Cables leave a robot's base through an upright pipe, which holds the end of a swinging conduit. Please design the pipe alone.

Datum: its foot, which drops into a stainless flange with a 42.2 mm recess 3 mm deep and a 35 mm cable hole, and is permanently joined there. The top belongs 180 to 190 mm above the foot. A conduit fitting with a PG29 male thread, 12 mm long, screws in there through a loose 4 mm ring.

Twelve cables and hoses pass through, and none may be chafed. When folded, the robot's arm passes close by, so stay within 22 mm of the axis. Allow for someone grabbing the top with 300 N. It stands in the open, in a dry hall. 300 a year.

The flange fixes the outside at 42 mm, which also stays inside the 22 mm radius. I use 304 stainless tube: it welds to the flange without a change of metal and needs no paint where hands and conduit touch it.

The bore is 35 mm, the same as the flange's hole, so the cables meet no step at the foot. That leaves a 3.5 mm wall. A 300 N pull at the top bends the foot with 300 × 186 / 3,770 = 15 MPa.

At 186 mm the length lies within the range asked for. The top is bored to 35.5 mm, the thread's core, for 18 mm, and threaded PG29 for 14 mm. With the 4 mm ring in between, 8 mm of the fitting's thread engages and it can't bottom. About 2.5 mm of wall remains outside the thread.

The work is facing, boring and threading on a lathe; the pipe is passivated after welding.

The part in CadQuery (millimetres):

```python
"""Standpipe."""

import cadquery as cq

PIPE_D, PIPE_BORE, PIPE_L, PIPE_THREAD_L = 42, 35, 186, 14
PG_D = 37
PG_CORE = 35.5
PG_CORE_L = 18

result = (
    cq.Workplane("XY")
    .circle(PIPE_D / 2)
    .circle(PIPE_BORE / 2)
    .extrude(PIPE_L)
    .faces(">Z")
    .workplane(origin=(0, 0, PIPE_L))
    .hole(PG_CORE, PG_CORE_L)
    .faces(">Z")
    .workplane(origin=(0, 0, PIPE_L))
    .hole(PG_D, PIPE_THREAD_L)  # PG29, DIN 40430
)
```
